The platen of a wafer polisher runs on a crossed roller bearing whose outer ring is split into two halves. One ring on top must press the halves together and also hold the shaft seal that keeps grease in and slurry out.

- Bearing: 360 mm outside, 24.85 to 25.00 mm wide. It lies in a pocket 25 mm deep; the ring may touch only its outer race, beyond 340 mm.
- The seat around the pocket has twelve M8 threads on a 388 mm circle, 20 mm deep.
- Seal: 320 × 360 × 18 mm, pressed in. It runs on a 320 mm hub that turns at up to 78 rpm.
- Tilting load on the bearing: two neighbouring heads, 3.8 kN × 0.18 m = 0.68 kN·m.
- Room: the ring is lowered through a 424 mm hole in the deck and stays inside it.
- Forty machines a year, one ring each.

The ring must clamp a bearing that may be 0.15 mm narrower than its pocket. Its pressing lip therefore stands 0.25 mm lower than its flange. Even on the narrowest bearing the flange stays 0.1 mm clear of the seat, so the screws' force goes into the split race. But left open, this gap, 0.1 to 0.25 mm all round, would let slurry in under the ring to the race, past the seal. So a 1.5 mm bead of silicone flange sealant is laid on the seat before the ring goes on, on a 376 mm circle just inside the screws. It is squeezed at least 7 mm wide, and even in the narrowest gap it hardly reaches the pocket.

The lip reaches from 340 to 356 mm, on the outer race only, and clears the turning hub by 10 mm. Above it a 360 mm bore takes the seal, with a 1 mm lead-in for pressing. The lip's upper face, 8 mm up, is the seal's stop. With 18 mm of seal and the lead-in, the ring is 27 mm high.

Outside it measures 414 mm: 8.5 mm of steel beyond the screw holes, and 5 mm of air to the deck. Twelve screws, 100 mm apart, press the race evenly. They don't centre the ring: in their 9 mm holes it can sit 0.5 mm off the hub's axis, too far for the seal. So its outside is turned in one clamping with the seal's bore, and a lever dial gauge on the hub is run round that outside, with its finger down in the 5 mm of air. The ring is set to a reading within 0.2 mm, which is 0.1 mm off the axis at most, and the screws are tightened while the sealant is still wet.

It is C45, cut from plate, turned and blackened. Turning makes the 0.25 mm step and the seal's bore true to each other.

The model, in build123d:

```python
"""Outer clamp ring."""

import math
from build123d import *

OUTER_CLAMP_R = 194
OUTER_CLAMP_T = 27
CLAMP_NIP = 0.25  # the flange's height over the lip, so that the ring squeezes even a bearing that is 0.15 under width
CLEAR = {4: 4.5, 5: 5.5, 6: 6.6, 8: 9, 10: 11, 12: 13.5, 16: 17.5}
ROLLER_OD = 360  # outer diameter
UP = (0, 0, 1)
RIGHT = (1, 0, 0)
AFT = (0, 1, 0)


def polar(radius, angle):
    return radius * math.cos(math.radians(angle)), radius * math.sin(math.radians(angle))


def bolt_circle(radius, count, start=0):
    return [polar(radius, start + 360 * k / count) for k in range(count)]


def outline(points, rounded=(), radius=0):
    """A closed outline as a flat face; the corners whose numbers are listed get the radius."""
    with BuildSketch() as sketch:
        with BuildLine():
            Polyline(*points, close=True)
        make_face()
        if rounded:
            fillet([sketch.vertices().sort_by_distance((*points[k], 0))[0] for k in rounded], radius)
    return sketch.sketch


def prism(sketch, start, end, along="z", mode=Mode.ADD):
    """Extrudes a sketch along an axis. Its own axes are x, y along z; y, z along x; x, z along y."""
    plane, way = {"x": (Plane.YZ.offset(start), RIGHT), "y": (Plane.XZ.offset(-start), AFT), "z": (Plane.XY.offset(start), UP)}[along]
    extrude(plane * sketch, amount=abs(end - start), dir=Vector(way) * math.copysign(1, end - start), mode=mode)


def bosses(places, diameter, start, end, along="z", mode=Mode.ADD):
    with BuildSketch() as sketch:
        with Locations(*places):
            Circle(diameter / 2)
    prism(sketch.sketch, start, end, along, mode)


def holes(places, diameter, start, end, along="z"):
    bosses(places, diameter, start, end, along, Mode.SUBTRACT)


def turned(*section, mode=Mode.ADD):
    """Revolves a section of (radius, height) points about z."""
    revolve(Plane.XZ * outline(section), Axis.Z, mode=mode)


# The outside is turned in one clamping with the seal's bore, and the ring is centred on the hub by it; silicone shuts the gap under the flange
with BuildPart() as clamp:
    turned((170, 0), (ROLLER_OD / 2 - 2, 0), (ROLLER_OD / 2 - 1, CLAMP_NIP), (207, CLAMP_NIP), (207, OUTER_CLAMP_T),
           (181, OUTER_CLAMP_T), (180, OUTER_CLAMP_T - 1), (180, 8), (170, 8))
    holes(bolt_circle(OUTER_CLAMP_R, 12), CLEAR[8], 0, OUTER_CLAMP_T)

result = clamp.part
```
